Please design the wheel that brings torque onto the last intermediate shaft of a servo's gear train. It passes 4.0 N m at peak, in both directions, at up to 139 rpm, in grease.

Datum: the wheel's underside, z = 0, on its own axis. Its shaft is a hardened pinion of 11 teeth, module 0.7, shift +0.4, turned down to 8.4 mm diameter from z = 0 to 4 to carry the wheel. The driving pinion stands 12 mm away: 11 teeth, module 0.5, pressure angle 20 degrees, shift +0.4, with teeth from z = -0.3 to 4.3. The stage must reduce by 37:11.

On the opposite side, 14 mm away, passes a shaft of 8.5 mm diameter. Other gears turn 0.3 mm below the underside, and a bush flange starts at z = 4.1. We need 1,000 a year.

The ratio fixes 37 teeth of module 0.5. With a shift of -0.4 they suit the pinion at 12 mm and measure 19.1 mm over the tips. That passes the neighbouring shaft with 14 - 9.55 - 4.25 = 0.2 mm to spare; without the negative shift the tips would touch it.

A plain disc 4 mm thick uses the whole seat. The tooth force is 4.0 N m / 9.25 mm = 432 N, which asks for case-hardened 16MnCr5.

Friction alone should not carry this torque on so short a seat. I broach the hole to the pinion's own tooth form, 8.38 mm across, which gives 0.02 mm of interference at the turned-down tips. Eleven flanks then share 4.0 N m / 3.87 mm = 1,030 N, at about 37 MPa.

The hole's tips are arcs of 4.19 mm radius and its flanks are involutes. Straight tips between the same corners would come in to 4.157 mm from the axis, which would make the interference 2 x (4.2 - 4.157) = 0.086 mm, and flanks in two straight pieces would stand up to 0.018 mm into the pinion's.

The blank is turned from bar, broached and hobbed. After hardening, its faces are ground.

CAD program (CadQuery, mm):

```python
"""Third wheel."""

import math
import cadquery as cq

PRESS = 0.02  # interference of press fits
STAGES = [(0.3, 13, 72, 0.4), (0.3, 12, 45, 0.4), (0.5, 11, 37, 0.4), (0.7, 11, 29, 0.4)]
PRESSURE_ANGLE, BACKLASH = 20, 0.02  # the backlash comes off each gear's tooth thickness
PINIONS = [(m, pinion, shift) for m, pinion, wheel, shift in STAGES]  # on the motor and on gears 1 to 3
WHEELS = [(m, wheel, -shift) for m, pinion, wheel, shift in STAGES]  # on gears 1 to 3 and on the output
STUB_D = {1: 4, 2: 6, 3: 8.4}  # the pinions' teeth are turned down to this where the wheel sits
STUB_L = {1: 2, 2: 3.5, 3: 4}


def polar(r, angle):
    return r * math.cos(angle), r * math.sin(angle)


def tip_d(gear):
    m, teeth, shift = gear
    return m * (teeth + 2 + 2 * shift)


def root_d(gear):
    m, teeth, shift = gear
    return m * (teeth - 2.5 + 2 * shift)


def half_tooth(gear, r, angle=PRESSURE_ANGLE):
    """Half the angle that an involute tooth fills at radius r."""
    m, teeth, shift = gear
    a = math.radians(angle)
    at_r = math.acos(min(1, m * teeth / 2 * math.cos(a) / r))
    thick = m * (math.pi / 2 + 2 * shift * math.tan(a)) - BACKLASH
    return thick / (m * teeth) + (math.tan(a) - a) - (math.tan(at_r) - at_r)


def toothed(gear):
    """A spur gear's outline, one tooth on +x."""
    m, teeth, shift = gear
    root, tip = root_d(gear) / 2, tip_d(gear) / 2
    radii = [root + (tip - root) * k for k in (0.1, 0.25, 0.45, 0.7, 1)]
    flank = [(r, half_tooth(gear, r)) for r in radii]
    foot = (root, (flank[0][1] + math.pi / teeth) / 2)  # root fillet
    return tooth_ring(teeth, [foot] + flank)


def tooth_ring(teeth, flank):
    """The outline of a ring of teeth, one on +x, from one flank's (radius, half angle) points."""
    root, tip = flank[0][0], flank[-1][0]
    step = 2 * math.pi / teeth
    outline = cq.Workplane("XY").moveTo(*polar(root, -flank[0][1]))
    for k in range(teeth):
        mid = k * step
        rising, falling = ([polar(r, mid + side * half) for r, half in flank] for side in (-1, 1))
        outline = (
            outline.spline(rising[1:], includeCurrent=True)
            .threePointArc(polar(tip, mid), falling[-1])
            .spline(falling[-2::-1], includeCurrent=True)
            .threePointArc(polar(root, mid + step / 2), polar(root, mid + step - flank[0][1]))
        )
    return outline.close()


def hub_minor_d(gear):
    return round(root_d(gear) + 0.9 * gear[0], 1)


def hub_outline(k):
    """The broached hole of wheel k, which is pressed on its pinion's turned-down teeth: involute flanks, and arcs at the tips."""
    low, high = hub_minor_d(PINIONS[k]) / 2, (STUB_D[k] - PRESS) / 2
    radii = [low + (high - low) * n / 8 for n in range(9)]
    return tooth_ring(PINIONS[k][1], [(r, half_tooth(PINIONS[k], r)) for r in radii])


k = 3

wheel = toothed(WHEELS[k - 1]).extrude(STUB_L[k]).cut(hub_outline(k).extrude(STUB_L[k]))

result = wheel
```
